Each leg of a toy dog has a screw at its hub that children must not reach. A light blue cap hides it. Heights are from the cap's seat, and x and y from the hub's axis.

- Seat: a recess 24.15 mm across and 1 mm deep.
- Below it: a round cup, 20.4 mm across at its floor, 4.8 mm down. The screw's head, 4.4 mm across, reaches up to 2.9 mm below the seat.
- The floor has two openings, x from -2.0 to 0.7 and 5.6 mm wide, centred at y = ±7. At each opening's +x side is a ledge whose underside lies 8.2 mm below the seat. There is free room to 12 mm.
- The cap is pushed on by hand in assembly and must then stand a 90 N outward pull.
- Same cap on all legs; 800,000 a year.

Ninety newtons is a lot for a snap fit, so the hooks set the design. There are two, 5.2 mm wide and 1.8 mm thick, catching 8.4 mm below the seat. Going in, each bends by 0.5 mm: 1.5 × 1.8 × 0.5/8.4² = 1.9% strain, which ABS stands once or twice. Under the pull each carries 45 N, about 25 MPa with the bending from its offset barb.

Both barbs point the same way, so a sideways push could slide them off their ledges. The recess stops the cap's edge after 0.08 mm. As a second stop, a heel on the opposite side, 3 mm wide and 4 mm deep, meets the cup's wall after about 0.2 mm, still well before the barbs lose their hold.

The cap is a 24 mm dome with a 1.0 mm edge, rising 2.3 mm above it. It is hollow except for pads under the hooks. Injection moulding needs a slide for each barb.

The part in build123d (millimetres):

```python
"""Hub cap, drawn with its seat at z = 0. HUB_OUT, CAP_SEAT and CAP_CATCH are heights from the hub's middle, 6.6 below the seat."""

import math
from build123d import *

WALL = 1.0
STRUT = 1.2
DRAFT = 0.6
SLACK = 0.2
STOUT_HOOK = (5.2, 1.8)
BARB = 0.6
HUB_OUT = 7.6
CAP_D = 24
CAP_RISE = 2.3
CAP_HOOK_AT = 7
CAP_CATCH = -1.6
CAP_HEEL = (9.95, 3, 4)  # face, width and depth: it bears on the cup's wall, so that the cap can't slide off its hooks
UP = (Align.CENTER, Align.CENTER, Align.MIN)


def tan(degrees):
    return math.tan(math.radians(degrees))


CAP_SEAT = HUB_OUT - 1
CAP_HOOKS = ((STOUT_HOOK[1] - BARB) / 2, 0, CAP_CATCH - CAP_SEAT - SLACK, *STOUT_HOOK)  # outer face, root, catch, width, thickness; strained 1.9% on the way in


def wedge(plane, long, wide, length, draft=DRAFT):
    """long by wide on the plane, and larger by the draft along its normal."""
    grown = 2 * length * tan(draft)
    with BuildPart() as blade:
        with BuildSketch(plane.offset(length).reverse()):
            Rectangle(long + grown, wide + grown)
        extrude(amount=length, taper=draft)
    return blade.part


def snap_hook(outer, root, catch, wide, thick, flare=0):
    """A hook that hangs from root, with a barb that points along x at catch and has a 20 degree lead-in."""
    tip = catch - 2
    with BuildPart() as hook:
        with BuildSketch(Plane.XZ):
            foot = [(outer, root - 2 * flare)] if flare else []
            Polygon((outer - thick - 0.05, root), (outer - thick + 0.1, tip), (outer - 0.05, tip), (outer + BARB, catch - 0.3),
                    (outer + BARB, catch), (outer, catch), *foot, (outer + flare, root), align=None)
        extrude(amount=wide / 2, both=True)
    return hook.part


r, top = CAP_D / 2, 1 + CAP_RISE
wide, thick = STOUT_HOOK
hooks = [(0, CAP_HOOK_AT), (0, -CAP_HOOK_AT)]
with BuildPart() as dish:  # hollow but for two pads that the hooks stand on
    with BuildSketch(Plane.XZ):
        with BuildLine():
            TangentArc((0, top - WALL), (r - WALL, 0.3), tangent=(1, 0))
            Polyline((r - WALL, 0.3), (r - WALL, 0), (0, 0), (0, top - WALL))
        make_face()
    revolve(axis=Axis.Z)
    with Locations(*hooks):
        Box(thick + BARB + 0.3, wide + 0.4, top, align=UP, mode=Mode.SUBTRACT)
with BuildPart() as cap:
    with BuildSketch(Plane.XZ):
        with BuildLine():
            TangentArc((0, top), (r, 1), tangent=(1, 0))
            Polyline((r, 1), (r, 0), (0, 0), (0, top))
        make_face()
    revolve(axis=Axis.Z)
    add(dish.part, mode=Mode.SUBTRACT)
    with Locations(*hooks):
        add(snap_hook(*CAP_HOOKS, flare=0.4))
    face, broad, deep = CAP_HEEL
    add(wedge(Plane((STRUT / 2 - face, 0, -deep)), STRUT, broad, deep + 1.3))

result = cap.part
```
